Two half rings draw together the toothed flanges that join the links of a robot arm, and must keep them closed under 220 N m of bending; this is the half without threads, 30,000 a year. From the coupling's middle plane, the flanges widen on each side from a waist of 92.8 mm diameter to a ridge of 94.8 mm, which lies 2.9 to 3.3 mm out, then slope at 30° down to necks of 89.6 mm, while the opposite half has M4 threads on two tangential lines 51.1 mm either side of the axis, for screws 16 mm long tightened to 3 N m. A rubber band at least 1 mm thick covers the pair flush with a 114 mm skin, in a gap 13 mm wide, and its sealing lips slant inward through the corners: their inner side runs from 5.55 mm off the middle plane at radius 54.9 mm to 6.8 mm at radius 53.3 mm.

The half works as a wedge: pulled inward, it slides up both 30° flanks and presses the flanges together. Each screw gives about 3 / (0.2 × 0.004) = 3.75 kN. Its head presses on 22.6 mm², or 166 MPa, which 7075-T6 takes with a wide margin.

Both halves come from one ring, turned, drilled and slit, so their grooves match. The groove bears on the flanks alone; it clears the ridge by 0.3 mm and the necks by 0.4. The slit leaves 2.5 mm between the halves for them to close on.

The ring is 111.4 mm across and 11.6 wide. Each screw head sits 7 mm from the split's middle, on 5.75 mm of metal, so 9 mm of the screw reaches past the middle. The 9 mm recesses open through the rim, where a key gets in. Bevels at the corners make room for the band's lips and leave a 10 mm rim, so the recesses don't break into them.

The part in CadQuery (millimetres):

```python
"""Large clamp half."""

import math
import cadquery as cq

HEAD = 7
CLEAR = 4.5
FLANK = 30


def tan(degrees):
    return math.tan(math.radians(degrees))


# Lengths along the axis count from the coupling's middle
half = 6.5  # half the band's width
clamp = 55.7  # outer radius of the clamp
clamp_half = half - 0.7
rim_half = 5  # half its rim between the bevels, which stay clear of the screws' recesses
ridge = 47.4  # radii of the flanges' ridge, neck and waist
neck = 44.8
waist = 46.4
ridge_to = 3.3
screw_at, screw_seat = 51.1, 7
sink, split = 9, 2.5  # recess for a screw's head; gap between the clamp's halves
sink_at = screw_at + (sink - HEAD) / 2 - 0.2  # so that it opens to the outside

LIP_ROOM = 2.4


def on_flank(r):
    return ridge_to + (ridge - r) * tan(FLANK)


# Half of the clamp's inside, from its middle to its side: it bears on the flank alone
roof, lip, play = ridge + 0.3, neck + 0.4, 0.3
clamp_groove = [
    (waist + play, 0.1),
    (roof, on_flank(roof) - 0.8),
    (roof, on_flank(roof)),
    (lip, on_flank(lip)),
    (lip, clamp_half),
]
clamp_bevel = [(clamp - LIP_ROOM, clamp_half), (clamp, rim_half)]
side = clamp_groove + clamp_bevel

ring = (
    cq.Workplane("XZ")
    .polyline(side + [(r, -z) for r, z in reversed(side)])
    .close()
    .revolve(360, (0, 0, 0), (0, 1, 0))
)
half_space = (
    cq.Workplane("XY", origin=(0, split / 2, 0))
    .box(3 * clamp, 2 * clamp, clamp, centered=(True, False, True))
)
screw_holes = (
    cq.Workplane("XZ")
    .pushPoints([(screw_at, 0), (-screw_at, 0)])
    .circle(CLEAR / 2)
    .extrude(-clamp)
)
recesses = (
    cq.Workplane("XZ", origin=(0, screw_seat, 0))
    .pushPoints([(sink_at, 0), (-sink_at, 0)])
    .circle(sink / 2)
    .extrude(-clamp)
)

result = ring.intersect(half_space).cut(screw_holes).cut(recesses)
```
